Spare paper rolls and boxes need a place low down in the stand of a take-off conveyor. Two cross tubes, 40 mm square, are there to carry it. Their centres are 935 mm apart and their tops are level. Each runs 360 mm between two 40 mm square legs, and the stand is 440 mm wide outside. Load is 200 N, and people will put it all in the middle. Things must not roll off the long sides. The stand gets wheeled about and wiped down with water, and the shelf should tie the two ends of the stand together. The tubes and legs are stainless. 40 a year.

A flat sheet fails at once: 1.2 mm stainless over the 895 mm between the tubes would sag by some 270 mm under 200 N. Folding both long edges up by 22 mm cures that and gives the rims that stop things rolling off. The section then has about 7,300 mm⁴: the sag is 2 mm and the stress 200 × 895 / 4 / 360 = 124 MPa, below yield for 304.

Between the legs the shelf is 396 mm wide. At each end it narrows to 358 mm, passes between the legs with 1 mm each side, and lies on the cross tube. A tab 140 mm wide folds down behind the tube with 0.5 mm of play, so the shelf locates itself for welding and then ties both ends together.

Laser and brake are all that 40 a year need.

The part in build123d (millimetres):

```python
"""Bed shelf."""

from build123d import *

SKIN = 1.2
TUBE = 40
SHELF_INSET = 22
SHELF_EDGE = 22
BED_W = 440
BED_LEG_Y = (1142, 2077)
SHELF_TAB = 140


def block(x0, x1, y0, y1, z0, z1, mode=Mode.ADD):
    with Locations(((x0 + x1) / 2, (y0 + y1) / 2, (z0 + z1) / 2)):
        Box(abs(x1 - x0), abs(y1 - y0), abs(z1 - z0), mode=mode)


def outline(plane, points):
    """A sketch through points; a third number rounds that corner."""
    flat = [p[:2] for p in points]
    turning = sum(a[0] * b[1] - a[1] * b[0] for a, b in zip(flat, flat[1:] + flat[:1]))
    with BuildSketch(plane) as sketch:
        Polygon(*(flat if turning > 0 else flat[::-1]), align=None)
        for a, b, r in (p for p in points if len(p) == 3):
            fillet(sketch.vertices().sort_by_distance((a, b, 0))[0], r)
    return sketch.sketch


def oblong(plane, a0, a1, b0, b1, r=0):
    return outline(plane, [(a, b, r) if r else (a, b) for a, b in ((a0, b0), (a1, b0), (a1, b1), (a0, b1))])


def folded(plane, points, t, r=None):
    """The section of a folded sheet whose middle runs through points; the inner radius is one thickness."""
    r = r or t
    ways = [(Vector(*b) - Vector(*a)).normalized() for a, b in zip(points, points[1:])]
    sides = {1: [], -1: []}
    for point, before, after in zip(points, ways[:1] + ways, ways + ways[-1:]):
        mitre = Vector(0, 0, 1).cross(before + after) * (t / 2 / (1 + before.dot(after)))
        turn = before.cross(after).Z
        for side, line in sides.items():
            p = Vector(*point) + mitre * side
            line.append((p.X, p.Y, r if turn * side > 0 else r + t) if abs(turn) > 1e-6 else (p.X, p.Y))
    return outline(plane, sides[1] + sides[-1][::-1])


def flange(plane, start, end, height, t, ears=(0, 0)):
    """A square flange on a flat that lies on plane and ends 2 t left of the line start to end; a negative height folds down. Ears close a corner."""
    a, b = (plane.from_local_coords((*p, t / 2)) for p in (start, end))
    along, reach = (b - a).normalized(), height - t / 2 * (1 if height > 0 else -1)
    across = Plane(a, x_dir=along.cross(plane.z_dir), z_dir=-along)
    extrude(folded(across, [(-3 * t, 0), (-t / 2, 0), (-t / 2, reach)], t), -(b - a).length)
    if any(ears):
        extrude(oblong(across.offset(ears[0]), -t, 0, 1.5 * t * (1 if height > 0 else -1), reach), -(b - a).length - sum(ears))


def pan(plane, a0, a1, b0, b1, t, heights):
    """A sheet with flanges along its b0, a1, b1 and a0 edges (0: none); the sizes are outside ones."""
    south, east, north, west = (2 * t * bool(h) for h in heights)
    u0, u1, v0, v1 = a0 + west, a1 - east, b0 + south, b1 - north
    extrude(oblong(plane, u0, u1, v0, v1), t)
    for k, edge in enumerate((((u0, b0), (u1, b0)), ((a1, v0), (a1, v1)), ((u1, b1), (u0, b1)), ((a0, v1), (a0, v0)))):
        if heights[k]:
            flange(plane, *edge, heights[k], t, [(t - 0.2) * bool(heights[j % 4]) for j in (k - 1, k + 1)])


half, y0, y1 = BED_W / 2 - SHELF_INSET, BED_LEG_Y[0] + TUBE / 2, BED_LEG_Y[1] - TUBE / 2
over = TUBE + SKIN + 0.5
with BuildPart() as shelf:
    pan(Plane.XY, -half, half, y0, y1, SKIN, (0, SHELF_EDGE, 0, SHELF_EDGE))
    block(TUBE + 1 - BED_W / 2, BED_W / 2 - TUBE - 1, y0 - over + 2 * SKIN, y1 + over - 2 * SKIN, 0, SKIN)
    for y, side in ((y0 - over, 1), (y1 + over, -1)):  # tabs that hook over the cross tubes
        flange(Plane.XY, (-side * SHELF_TAB / 2, y), (side * SHELF_TAB / 2, y), -SHELF_EDGE, SKIN)

result = shelf.part
```
